Picking robots need 3,600 of these bearing shells a year, each between a hardened 16 h5 steel ball and the aluminium socket of a rod. The socket's bore is 19 H6 and runs from 1 mm in front of the ball's centre to 7 mm behind it, with a 19.8 mm groove from 2.4 to 4.0 mm behind and an 11 mm hole in its floor for driving the shell out. A spring presses socket and ball together along the bore's axis with 160 N, while the rod pulls and pushes across it with up to 1,190 N. The ball must stay seated up to about 1,800 N, yet come free in a crash; the joint runs without grease, in splashes.

PTFE-filled acetal runs dry on a hardened ball and does not mind water. I turn it from rod, because the seat needs H7 and the outside a press fit.

The outside is 19.08 mm, so it presses lightly into the socket. A barb 0.3 mm high snaps into the groove.

The spherical seat is 16.1 mm before pressing, which closes it close to the ball. Just behind the ball's centre it runs out into a 5° cone, which ends 1 mm in front. Rod force F pushes the ball out with F × tan 5°, so 160 N holds it to about 1,800 N. Beyond that it slides out without breaking anything.

The spherical seat's projected area across the axis is about 82 mm², so 1,190 N makes 15 MPa. The 9 mm hole in the back leaves an edge for the drift.

The part in CadQuery (millimetres):

```python
"""Socket liner."""

import math
import cadquery as cq

LEAD_IN = 0.5
LINER_D, LINER_T, LINER_SEAT, LINER_HOLE = 19, 7, 16.1, 9  # the seat (H7) closes in its socket, to 0.01 to 0.07 over the ball (h5)
LINER_RAMP, LINER_LIP = 5, 1
LINER_GRIP = 0.08
BARB = 0.3
BARB_AT = 2.5
BARB_L = 1.5


def tan(degrees):
    return math.tan(math.radians(degrees))


def polar(radius, degrees):
    return radius * math.cos(math.radians(degrees)), radius * math.sin(math.radians(degrees))


def liner_rim():
    """From the mouth over the barb to the lead-in."""
    rim = (LINER_D + LINER_GRIP) / 2
    return [(rim, -LINER_LIP), (rim, BARB_AT), (rim + BARB, BARB_AT), (rim + BARB, BARB_AT + BARB_L / 3), (rim, BARB_AT + BARB_L), (rim, LINER_T - LEAD_IN), (rim - LEAD_IN, LINER_T)]


RAMP_END = polar(LINER_SEAT / 2, LINER_RAMP)
RAMP_MOUTH = (RAMP_END[0] + (RAMP_END[1] + LINER_LIP) * tan(LINER_RAMP), -LINER_LIP)
HOLE_ANGLE = math.degrees(math.acos(LINER_HOLE / LINER_SEAT))  # where the hole meets the seat

section = cq.Workplane("XZ").moveTo(*RAMP_END)
for point in [RAMP_MOUTH, *liner_rim(), (LINER_HOLE / 2, LINER_T), polar(LINER_SEAT / 2, HOLE_ANGLE)]:
    section = section.lineTo(*point)

liner = (
    section.threePointArc(polar(LINER_SEAT / 2, (HOLE_ANGLE + LINER_RAMP) / 2), RAMP_END)
    .close()
    .revolve(360, (0, 0, 0), (0, 1, 0))
)

result = liner
```
